This idle roller presses foil against a driven rubber roller, 20 mm in diameter and 50 mm long, with 13.5 N, and turns with the foil at about 80 mm/s. It runs without lubrication on a fixed steel axle of 8 mm diameter, between clips 50.6 mm apart, and reaches the foil through a window 56 mm wide and 18 mm high in a sheet-metal chute, whose near face lies 1.9 mm short of the line where the rollers meet. The heads of the screws that guide the axle stand out 7.7 mm from its axis toward the chute and must stay clear of it; a small machining shop needs 300 a year.

The roller has to turn easily and dry, under a light load. Acetal slides well on steel, so the bore itself is the bearing and no bush is needed. At 8.1 mm it has 0.1 mm of play on the axle.

The diameter follows from the screw heads. With 24 mm, the axle's centre is 12 − 1.9 = 10.1 mm from the chute, and the heads clear it by 2.4 mm. At 19 mm they would touch. In the plane of the chute's near face the roller is 13 mm high, so it passes the 18 mm window.

It is 50 mm long, like the rubber roller, so the foil is gripped along the whole of both. That leaves 0.6 mm of play between the clips and 3 mm on each side in the window.

The roller is turned from bar, drilled and parted off in one chucking. Bore and outside are then concentric, and the grip stays even through each turn.

The model, in build123d:

```python
"""Pinch roller."""

from build123d import *

ROLLER_L = 50
PINCH_D = 24
PINCH_BORE = 8.1
ORIGIN = [(0, 0)]
LOW = (Align.CENTER, Align.CENTER, Align.MIN)


def rounds(*steps):
    """Cylinders on the z axis: diameter, from, to."""
    for d, low, high in steps:
        with Locations((0, 0, low)):
            Cylinder(d / 2, high - low, align=LOW)


def holes(d, points):
    """Through holes along z."""
    with Locations(*points):
        Cylinder(d / 2, 500, mode=Mode.SUBTRACT)


d = PINCH_D
bore = PINCH_BORE
length = ROLLER_L

with BuildPart() as tube:
    rounds((d, 0, length))
    holes(bore, ORIGIN)

result = tube.part
```
